- Collects current from rows of solar cells inside a laminated panel and brings it out to a terminal at each end.
- Datum: the cells' mid-plane, at the first terminal's slit.
- Terminals: slits 10 x 1.6 mm, 405 mm apart, long side across the ribbon's run. Their soldering faces are 6.93 mm above the datum; the free area lies between the slits.
- The rear sheet has a 12 x 3 mm slot below each slit.
- The cells leave a lane 12 mm wide. Wires from both sides end 1.1 mm from its centreline and are soldered on.
- Current: 17.4 A, up to 18.8 A in shade.
- The terminals arrive after lamination, lowered over the ends.
- A million a year.

The lane is 12 mm wide, so an 8 mm strip leaves 2 mm to the cells on each side and gives every wire 2.9 mm to be soldered on. At 0.35 mm thick it has 2.8 mm² of copper. Over 211 mm, the distance between two cell columns' centres, that is 1.3 mΩ, or 23 mV at 17.4 A.

Both ends turn up through the slots and slits and then fold toward each other onto the terminals. The 5 mm tabs give a flat soldering land about 4.3 mm long and 8 mm wide. The last fold has to wait until the terminals are on, so the metal must bend by hand tool: soft copper, with an inside radius of 0.5 mm, more than its thickness.

It comes as solder-coated strip off a spool, cropped and bent. Stamping it from sheet would waste copper and leave the edges uncoated.

The part in FreeCAD (millimetres):

```python
"""Inner ribbon."""

import FreeCAD as App
import Part
from FreeCAD import Vector

CELL_W = 210
COLUMN_GAP = 1.5
COLUMN_PITCH = CELL_W + COLUMN_GAP
RIBBON_T, RIBBON_R, RIBBON_TAB = 0.35, 0.5, 5
CENTRE_RIBBON_W = 8
RISER_X = 9  # each ribbon ends this far from the middle of a column gap
LONG_RIBBON = 2 * (COLUMN_PITCH - RISER_X)
LIP_T = 2.2
GLASS_T, FILM_T, BACK_T = 3.2, 0.5, 0.33
SEAL_T = 0.5
GLASS_Z = LIP_T + SEAL_T
CELL_Z = GLASS_Z + GLASS_T + FILM_T
REAR_Z = CELL_Z + FILM_T + BACK_T
BED_T = 0.8
BOX_Z = REAR_Z + BED_T
TERMINAL_T = 0.8
SEAT_Z = 4.5
PAD_Z = SEAT_Z + TERMINAL_T
RISE = BOX_Z + PAD_Z + RIBBON_T / 2 - CELL_Z  # up through the terminal and folded onto its pad


def rounded_block(grow, width, radius):
    """Block around the ribbon's centre line, grown by grow, with its edges along y rounded."""
    block = Part.makeBox(
        LONG_RIBBON + 2 * grow, width, RISE + 2 * grow, Vector(-grow, -width / 2, -grow)
    )
    return block.makeFillet(radius, [e for e in block.Edges if e.BoundBox.YLength > width / 2])


outer = rounded_block(RIBBON_T / 2, CENTRE_RIBBON_W, RIBBON_R + RIBBON_T)
inner = rounded_block(-RIBBON_T / 2, 2 * CENTRE_RIBBON_W, RIBBON_R)

# opening between the two folded tabs
opening = Part.makeBox(
    LONG_RIBBON - 2 * RIBBON_TAB,
    2 * CENTRE_RIBBON_W,
    RISE,
    Vector(RIBBON_TAB, -CENTRE_RIBBON_W, RISE / 2),
)

result = outer.cut(inner).cut(opening).removeSplitter()
Part.show(result)
```
